- Pivot pin between a manipulator's link and its elbow head.
- Datum: middle of the joint. Two cheeks, each 12 mm thick with a 25 mm reamed hole, have their inner faces at ±40 mm.
- Between the cheeks sits a stack of shims, two bearing inner rings (25 mm bore) and a spacer. The cheeks must be clamped onto this stack, without the pin taking up the clamping.
- Hardened washers, 28 mm across with 10.5 mm holes, lie on the outer faces of the cheeks.
- The link's load, up to 8 kN, enters through the bearings at ±30 mm.
- The pin stands still; the link swings 60 degrees.
- It must come out for service.
- 120 a year.

The clamping must go through the cheeks into the stack, so the pin has to be shorter than the joint. Over the cheeks it measures 104 mm; the pin is 102, which leaves 1 mm under each washer. M10 threads, 20 mm deep in both ends, take the clamping bolts.

The diameter is 24.98 mm to h6: it pushes in by hand yet leaves little play in the reamed holes and rings. A 1 mm chamfer on each end helps it find the stack.

Each bearing passes 4 kN to a cheek whose middle is 16 mm further out. That bends the pin with about 65 N·m, or 43 MPa, so plain C45 needs no hardening; the rollers run on the rings, not on the pin. It is turned from bar and blackened.

The part in OpenSCAD (millimetres):

```openscad
// Head pin.

$fn = 96;

PITCH = 1.5;  // M10, ISO 261 coarse
TAP_DRILL = 8.5;
SLIP = 0.02;  // comes off a pin or stub that is pushed into its bore
LEAD = 1;  // lead-in of shafts and seats
CHEEK_GAP = 80;
PIN_D = 25;
PIN_SUNK = 1;
HEAD_T = 12;
eps = 0.01;

diameter = PIN_D - SLIP;
length = CHEEK_GAP + 2 * (HEAD_T - PIN_SUNK);
screw = 10;

// Tapped hole down from the origin, drilled three pitches deeper.
module blind_thread(size, depth) {
    translate([0, 0, -depth])
        cylinder(d = size, h = depth + eps);
    translate([0, 0, -depth - 3 * PITCH])
        cylinder(d = TAP_DRILL, h = depth + 3 * PITCH + eps);
}

// Shaft centred on the origin, chamfered at both ends.
module shaft(d, h, lead) {
    rotate_extrude()
        polygon([
            [0, -h / 2],
            [d / 2 - lead, -h / 2],
            [d / 2, -h / 2 + lead],
            [d / 2, h / 2 - lead],
            [d / 2 - lead, h / 2],
            [0, h / 2]
        ]);
}

difference() {
    shaft(diameter, length, LEAD);
    for (turn = [0, 180])
        rotate([turn, 0, 0])
            translate([0, 0, length / 2])
                blind_thread(screw, 2 * screw);
}
```
